This plug closes the tail of a felt pen for good, and also takes a soft brush foot that a child pushes on and pulls off. Depths are from the barrel's tail end.
- Barrel: polypropylene, 8 mm outside, narrowing to 7.4 mm over the last 0.6 mm at the tail; bore 6.5 mm, opening to 6.8 mm over the last 0.4 mm, with a groove 0.14 mm deep centred at 1.6.
- The ink reservoir starts at depth 6.
- Foot: a soft peg, 4.5 mm long and 3.5 mm across its four ribs, entering from the tail.
- The whole pen slides tail first through a clamp that closes to 7.8 mm.
- Ink mustn't leak, and pulling off the foot mustn't draw the plug.
- Three per toy, 300,000 a year.

The plug has two fits, one permanent and one for daily use. I mould it in polypropylene like the barrel, so both move alike with temperature.

For the permanent fit the stem is 6.58 mm, 0.08 mm tight in the bore, and a low ring clicks into the barrel's groove. The press seals, and the ring resists the pull of the foot. The stem's end is tapered to start it straight and reaches 6 mm in, where it backs the reservoir.

For the foot there is a 3.2 mm hole, 0.3 mm under the peg's ribs, so the soft ribs do the gripping. It is 5.5 mm deep, which leaves 1 mm beyond the peg, and 1.5 mm of plastic closes it off from the ink.

The head is 1 mm thick and 7.6 mm across. That is smaller than the clamp, so the tail leads the pen in without catching.

CAD program (CadQuery, mm):

```python
"""Tail plug. z runs from the head's outer face into the pen; the barrel's tail end lies at z = 1."""

import cadquery as cq

EDGE = 0.4  # rounded edges and lead-ins
RING_W = 1.2  # snap rings, beads and their grooves
PEN_BORE = 6.5  # at the tail
SEAT_L = 2.6  # straight length of a push fit
PLUG_HEAD_D, PLUG_HEAD_H = 7.6, 1
PLUG_L, PLUG_HOLE_D, PLUG_HOLE_L, PLUG_RING_AT = 7, 3.2, 5.5, 2.6
PLUG_PRESS, PLUG_RING_H = 0.08, 0.14  # pressed in for good


def ring(radius, z, height):
    """The section of a snap ring, or of its groove, on a wall of that radius."""
    return [(radius, z - RING_W / 2), (radius + height, z - RING_W / 8), (radius + height, z + RING_W / 8), (radius, z + RING_W / 2)]


stem, hole = (PEN_BORE + PLUG_PRESS) / 2, PLUG_HOLE_D / 2
plug = (
    cq.Workplane("XZ")  # the stem clicks into the barrel, and the hole takes the foot's peg
    .moveTo(hole + EDGE, 0)
    .lineTo(PLUG_HEAD_D / 2 - EDGE, 0)
    .tangentArcPoint((EDGE, EDGE))
    .lineTo(PLUG_HEAD_D / 2, PLUG_HEAD_H)
    .lineTo(stem + PLUG_RING_H, PLUG_HEAD_H)
    .lineTo(stem, PLUG_HEAD_H + EDGE)
    .polyline(ring(stem, PLUG_RING_AT, PLUG_RING_H - PLUG_PRESS / 4), includeCurrent=True)
    .lineTo(stem, PLUG_HEAD_H + SEAT_L)
    .lineTo(stem - EDGE, PLUG_L)
    .lineTo(0, PLUG_L)
    .lineTo(0, PLUG_HOLE_L)
    .lineTo(hole - 0.1, PLUG_HOLE_L)
    .lineTo(hole, SEAT_L + EDGE)
    .lineTo(hole, EDGE)
    .close()
    .revolve(360, (0, 0, 0), (0, 1, 0))
)

result = plug
```
